- Front housing of a drive carrier, holding a lever and a release button and passing air.
- Datum: x rearward from the shield's front face, y left, z from the bay floor. The rear seam is x = -4.5.
- Lever pin: 2 mm, at (-9, 30), up to 268 N; hub 11.1 long, centred at z = 8.1. The shut lever's back rests at x = -8.4. As it opens, its cam, 7.2 high, swings back through the seam, left of y = 27.4.
- Button pin: 2 mm, at (-8.1, -17.8). Button 12.8 high; pressed 17° its right end stops at x = -9.1. Its 4.8 mm coil sits at y = -29.
- Bay walls: front edges x = -11.8, y 37.7 to 38.7. A 30 N push on the front must end there.
- Frame screws: M2 at y = 24.2, z = 8.1 and y = -24.2, z = 5.5, with heads at x = 0.5.
- Nineteen sprung fingers, pitch 3.6, end on top near x = -11.4.
- Light guide: 7 mm, at y = -9, z = 8.1.
- Ground plate: 0.1 spring strip on the rear seam, folded forward over the top to x = -11.9, under the fingers. Its own side finger, 11 high at z = 8.1, is pressed towards the right end, with its tip near x = -8.
- Face no further forward than x = -15.3. Plastics V-0; 200,000 yearly.

Two pins, a depth stop and the vents all have to keep their places relative to each other, so one V-0 PC-ABS moulding holds them. It is drawn front to rear, with side cores for the top pocket and pin holes and for the right end.

The section is a channel: a 1.2 floor with vents, between plates 1.3 thick and 13.4 apart. Pads inside the ears lengthen the lever pin's seats to 2.3. Allowing for the pin's ends, 268 N over 2 x 2 x 2 mm gives 34 MPa.

A lug on the lower ear reaches y = 39 and meets the bay wall's edge. It is 2.8 deep and 1.3 thick, and 30 N only 0.9 mm from its narrow root gives 16 MPa.

Ribs between the vents stop the shut lever, and a ledge at the right stops the button. Bosses 4 mm across reach back to x = -2, so the screws get 5.5 mm of thread. On top, a 0.5 rim and 18 ribs keep the finger tips from being caught or pushed sideways.

CAD program (CadQuery, mm):

```python
"""Bezel."""

import math

import cadquery as cq

DRIVE_HEIGHT = 15
SHELF_Z = 1
FOIL = 0.1
BOARD, WALL, DRAFT, CORNER = 0.8, 1.2, 0.5, 0.5
HEIGHT = SHELF_Z + DRIVE_HEIGHT  # the drive on its shelf; the frame behind the bezel is as high
BOTTOM = FOIL
TOP, MID = BOTTOM + HEIGHT, BOTTOM + HEIGHT / 2
SLIDE_OUT = 37.5
SEAM_X = -4.5
FACE_X, BROW_X, BEZEL_Y, EAR_R = -15.3, -12.9, 35.8, 5
BROW_Y = (-20.2, -18)
POCKET_X, POCKET_Y, POCKET_DEPTH, RIB_END, RIB_W = -12.1, 33.4, 0.5, -11, 0.6  # the fingers' tips lie behind a rim and between ribs
FLOOR_X, ROOM_H, ROOM_Y = SEAM_X - WALL, 13.4, 34.3  # room for lever and button
EDGE = 0.6  # chamfer inside the spring strip's bends
GRILLE_X, GRILLE_H, GRILLE_PITCH, GRILLE_COUNT, RECESS = (-13, -10), 3, 4.4, 3, 0.6  # slots in the right end
SCREW_Y = 24.2
SCREW_D = 2
BOSS_D = 4
BOSS_FRONT = -8
BOSS_LEAD = 0.3
PILOT_HOLE = 0.8 * SCREW_D
SCREW_Z = {1: MID, -1: 5.5}  # the left one in line with the cam, the right one under a flat cable that runs behind the bezel
SCREWS = [(side * SCREW_Y, z) for side, z in SCREW_Z.items()]
PIN_D = 2
PIN_TIGHT = 0.02
SEAT_R, SEAT_GAP = 2.3, 11.4  # pads inside both ears lengthen the seats of the lever's pin
CAGE_X, STOP_FRONT, STOP_Y = -11.8, -14.6, (37.3, 39)  # a lug on the lower ear meets the cage's front at seated depth
VENT_YS, VENT_W, VENT_H = (-9, 0, 9, 18), 8, 13  # the light guide stands in the first
END_VENT_Y, END_BAND = (-33.1, -26.8), 6  # behind the button, over and under its spring; the grille feeds them
END_VENT_ZS = [(MID + s * END_BAND / 2, MID + s * VENT_H / 2) for s in (-1, 1)]
RIB_YS = [(a + b) / 2 for a, b in zip(VENT_YS, VENT_YS[1:])]
VENT_RIB = VENT_YS[1] - VENT_YS[0] - VENT_W
PIVOT = (-9, 30)
SPINE = 0.6
FORK_H = 7.2
NOTCH_Y, NOTCH_H = 27.4, FORK_H + 0.8  # room for the cam's swing, through the left end of the floor
ROCKER, PRESS = (-8.1, -17.8), 17
KEY_BACK = -5.6
KEY_Y = (-14.8, 0.5)
COIL_Y = -29
SPIGOT_D = 3.5
WIRE = 0.35
WIND_Z = MID + FORK_H / 2 + WIRE / 2 + 0.05
LAMP_X = -WALL - BOARD
LENS_Y = VENT_YS[0]
LENS_D = 7
FLANGE_H = 9.2
FINGERS = 19
FINGER_PITCH = 3.6
GAP_YS = [FINGER_PITCH * (n - FINGERS / 2) for n in range(1, FINGERS)]


def span(work, u0, u1, v0, v1):
    """A rectangle between its edges, on the given workplane."""
    return work.moveTo((u0 + u1) / 2, (v0 + v1) / 2).rect(abs(u1 - u0), abs(v1 - v0))


def turned(point, angle, about):
    """Where a point of the lever or button lies once it has turned about its pin."""
    c, s = math.cos(math.radians(angle)), math.sin(math.radians(angle))
    return about[0] + point[0] * c - point[1] * s, about[1] + point[0] * s + point[1] * c


def side_plane(y):
    """x and z at that y; it faces -y."""
    return cq.Workplane("XZ", origin=(0, y, 0))


def front_plane(x):
    """y and z at that x; it faces +x."""
    return cq.Workplane("YZ", origin=(x, 0, 0))


def bezel_slots():
    """All that the side core forms in the bezel's right end."""
    grille = (
        side_plane(-BEZEL_Y)
        .pushPoints([(sum(GRILLE_X) / 2, MID + n * GRILLE_PITCH - (GRILLE_COUNT - 1) * GRILLE_PITCH / 2) for n in range(GRILLE_COUNT)])
        .rect(GRILLE_X[1] - GRILLE_X[0], GRILLE_H)
        .extrude(ROOM_Y - BEZEL_Y - 0.2)
    )
    # the side finger's tip sinks in here
    recess = span(side_plane(-BEZEL_Y), GRILLE_X[1], SEAM_X, BOTTOM + WALL, TOP - WALL / 2).extrude(-RECESS)
    return grille.union(recess)


def finger_pocket():
    """The pocket that the top core forms in the bezel, with a rib between each two fingers."""
    top = cq.Workplane("XY", origin=(0, 0, TOP))
    core = span(top, POCKET_X, 0, -POCKET_Y, POCKET_Y).extrude(HEIGHT).edges("|Z").fillet(CORNER)
    ribs = (
        cq.Workplane("XY", origin=(0, 0, TOP))
        .pushPoints([((POCKET_X + RIB_END) / 2, y) for y in GAP_YS])
        .rect(RIB_END - POCKET_X, RIB_W)
        .extrude(HEIGHT)
    )
    return core.cut(ribs)


def vents():
    """The openings in the bezel's floor, with the notch for the cam and the seat of the light guide."""
    work = front_plane(FLOOR_X).pushPoints([(y, MID) for y in VENT_YS]).rect(VENT_W, VENT_H)
    for heights in END_VENT_ZS:
        work = span(work, *END_VENT_Y, *heights)
    work = span(work, NOTCH_Y, SLIDE_OUT, MID - NOTCH_H / 2, MID + NOTCH_H / 2)
    openings = work.extrude(WALL).edges("|X").fillet(CORNER)
    flange = front_plane(FLOOR_X).moveTo(LENS_Y, MID).rect(VENT_W, FLANGE_H).extrude(WALL)
    lens = front_plane(FLOOR_X).moveTo(LENS_Y, MID).circle(LENS_D / 2 + 0.1).extrude(WALL)
    return openings.cut(flange).union(lens)


stop_x, stop_y = turned((KEY_BACK, KEY_Y[0]), PRESS, ROCKER)
parting = SEAM_X - EDGE
low, high = MID - ROOM_H / 2 - 0.2, MID + ROOM_H / 2 + 0.2
pad_in, pad_out = SCREW_Y - BOSS_D / 2, SCREW_Y + BOSS_D / 2

# body, drafted both ways from the parting plane
outline = (-BEZEL_Y, PIVOT[1] + EAR_R, BOTTOM, TOP + POCKET_DEPTH)
plan = (
    cq.Workplane("XY", origin=(0, 0, -1))
    .polyline([(0, -SLIDE_OUT), (0, SLIDE_OUT), (PIVOT[0], SLIDE_OUT), PIVOT, (BROW_X, PIVOT[1]), (BROW_X, BROW_Y[1]),
               (FACE_X, BROW_Y[0]), (FACE_X, -SLIDE_OUT)])
    .close()
    .extrude(TOP + 2)
    .union(cq.Workplane("XY", origin=(0, 0, -1)).moveTo(*PIVOT).circle(EAR_R).extrude(TOP + 2))
)
bezel = (
    span(front_plane(parting), *outline).extrude(FACE_X, taper=DRAFT)
    .union(span(front_plane(parting), *outline).extrude(EDGE, taper=DRAFT))
    .intersect(plan)
)
bezel = bezel.faces("<X").edges("<Y").fillet(1)

# depth stop
lug = (
    cq.Workplane("XY")
    .polyline([(BROW_X, pad_in), (FLOOR_X, PIVOT[1]), (FLOOR_X - 1, PIVOT[1] + EAR_R - 0.2), (CAGE_X, STOP_Y[0]), (CAGE_X, STOP_Y[1] + 1),
               (STOP_FRONT, STOP_Y[1] + 1), (STOP_FRONT, PIVOT[1])])
    .close()
    .extrude(MID)
    .edges(cq.selectors.NearestToPointSelector((CAGE_X, STOP_Y[0], MID / 2)))
    .fillet(0.3)
)
stop = span(front_plane(parting), 0, STOP_Y[1], BOTTOM, MID).extrude(FACE_X, taper=DRAFT).intersect(lug)
bezel = bezel.union(stop).cut(finger_pocket())

bezel = bezel.cut(
    cq.Workplane("XZ")
    .polyline([(SEAM_X - EDGE, TOP), (SEAM_X, TOP - EDGE), (SEAM_X, TOP)])
    .close()
    .extrude(POCKET_Y, both=True)
)

# room for lever and button
room_end = STOP_Y[1] + 1
room = (
    cq.Workplane("YZ", origin=(FACE_X, (room_end - ROOM_Y) / 2, MID))
    .placeSketch(cq.Sketch().rect(room_end + ROOM_Y, ROOM_H).vertices().fillet(0.3))
    .extrude(FLOOR_X - FACE_X, taper=DRAFT)
)
bezel = bezel.cut(room)

# pads round the lever's pin
seats = span(front_plane(FLOOR_X), PIVOT[1] - SEAT_R, PIVOT[1] + SEAT_R, low, MID - SEAT_GAP / 2)
seats = span(seats, PIVOT[1] - SEAT_R, PIVOT[1] + SEAT_R, MID + SEAT_GAP / 2, high)
seats = seats.extrude(BROW_X - FLOOR_X, taper=DRAFT).intersect(
    cq.Workplane("XY")
    .moveTo(FLOOR_X, PIVOT[1])
    .slot2D(2 * (FLOOR_X - PIVOT[0]) + 2 * SEAT_R, 2 * SEAT_R)
    .extrude(TOP)
)
bezel = bezel.union(seats)

# ribs between the vents, on which the shut lever lies
bezel = bezel.union(
    front_plane(FLOOR_X)
    .pushPoints([(y, MID) for y in RIB_YS])
    .rect(VENT_RIB, high - low)
    .extrude(PIVOT[0] + SPINE - FLOOR_X, taper=DRAFT)
)

# ledge that stops the pressed button
bezel = bezel.union(
    span(front_plane(FLOOR_X), -ROOM_Y - 0.2, stop_y + 0.7, MID - END_BAND / 2, MID + END_BAND / 2)
    .extrude(stop_x - FLOOR_X, taper=DRAFT)
)
bezel = bezel.union(front_plane(FLOOR_X).moveTo(COIL_Y, MID).circle(SPIGOT_D / 2).extrude(-1.5, taper=5))

# screw pads; the left one spans both plates and takes the cam's load
pads = span(front_plane(FLOOR_X), -pad_out, -pad_in, low, SCREW_Z[-1] + BOSS_D / 2)
pads = span(pads, pad_in, SCREW_Y, low, high).extrude(BOSS_FRONT - FLOOR_X, taper=DRAFT)
shoulder = (
    front_plane(FLOOR_X)
    .polyline([(SCREW_Y - 1, low), (pad_out, low), (pad_out, WIND_Z - 1), (SCREW_Y - 1, WIND_Z + 2)])
    .close()
    .extrude(BOSS_FRONT - FLOOR_X, taper=DRAFT)
)
bezel = bezel.union(pads).union(shoulder)

# screw bosses
bezel = bezel.union(front_plane(FLOOR_X).pushPoints(SCREWS).circle(BOSS_D / 2).extrude(LAMP_X - FLOOR_X))
bezel = bezel.faces(">X").edges().chamfer(BOSS_LEAD)
bezel = bezel.cut(front_plane(LAMP_X).pushPoints(SCREWS).circle(PILOT_HOLE / 2).extrude(BOSS_FRONT - LAMP_X))

bezel = bezel.cut(vents())
bezel = bezel.cut(cq.Workplane("XY").pushPoints([PIVOT, ROCKER]).circle((PIN_D - PIN_TIGHT) / 2).extrude(TOP))
bezel = bezel.cut(bezel_slots())

result = bezel
```
